With this knob the user parks an overlocker's upper knife: pull it 6.5 mm to the right (9 mm when the cut is at its narrowest) against a spring of up to 18 N, turn it 90 degrees, let go.

It sits on the right end of the knife's stud, which is 7.96 mm across. An M3 thread crosses the stud 4 mm from that end; its line is the zero for angles, which count anticlockwise as seen from the right. The stud goes in from the left, so the knob is fitted last and must come off again.

To the left is the flat face of the knife arm, 11 mm from the stud's end. When the cut is set narrower, the stud moves 2.5 mm toward it. The arm has 3.1 mm holes 9.5 mm from the stud's axis, at −62 degrees for work and +28 degrees for parking. A hardened 3 × 16 mm pin, carried by the knob, drops into them and takes about 20 N from cutting. Lint, handling by bare fingers. 60,000 a year.

Grip, pin and fastening all fit one flat outline, so the knob is sintered steel, 8 mm thick, then drilled and reamed. Tumbling takes off the sharp edges for the fingers, and blackening slows rust.

Flush with the stud's end, it stands 3 mm off the arm. That still leaves 0.5 mm when the stud has moved 2.5 mm for the narrowest cut, so the knob never holds the blade back.

Two wings, at 62 degrees to each side, give thumb and finger a hold. One carries the index pin in a 2.99 mm hole, a light press fit, 9.5 mm from the axis. There are 2.3 mm of metal outside the pin and 4 mm between it and the 8 mm bore.

Opposite the wings is a flat heel, 8 mm from the axis. An M3 screw seats its head there, passes a 3.1 mm hole and threads into the stud. It locks both angle and position, and one screw frees the knob.

The model, in CadQuery:

```python
"""Knife knob. One wing carries the index pin; a screw through its heel holds it on the stud. It stands off the arm, so that the blade follows the lower knife to the narrowest cut.
z = 0 is the face toward the arm, 8 mm from the stud's end, and z points to the right."""

import math
import cadquery as cq

LIGHT_PRESS = 0.01
INDEX_R = 9.5
INDEX_ANGLE = -62


def hull(r0, r1, length, angle):
    """Two circles on the x axis and the band between them."""
    c = (r0 - r1) / length
    s = math.sqrt(1 - c**2)
    return (
        cq.Workplane("XY")
        .transformed(rotate=(0, 0, angle))
        .moveTo(r0 * c, r0 * s)
        .threePointArc((-r0, 0), (r0 * c, -r0 * s))
        .lineTo(length + r1 * c, -r1 * s)
        .threePointArc((length + r1, 0), (length + r1 * c, r1 * s))
        .close()
    )


knob = cq.Workplane("XY").circle(7.5).extrude(8)
for angle in (INDEX_ANGLE, -INDEX_ANGLE):
    knob = knob.union(hull(6.5, 3.8, INDEX_R, angle).extrude(8))

heel = cq.Workplane("XY").center(-4, 0).rect(8, 8).extrude(8).edges("|Z").fillet(0.8)
knob = knob.union(heel)

bore = cq.Workplane("XY").circle(8 / 2).extrude(8)
index_hole = (
    cq.Workplane("XY")
    .transformed(rotate=(0, 0, INDEX_ANGLE))
    .center(INDEX_R, 0)
    .circle((3 - LIGHT_PRESS) / 2)
    .extrude(8)
)
# Clearance hole for the M3 screw, from the bore out through the heel along -x.
set_hole = cq.Workplane("YZ").center(0, 4).circle(3.1 / 2).extrude(-9)

result = knob.cut(bore).cut(index_hole).cut(set_hole)
```
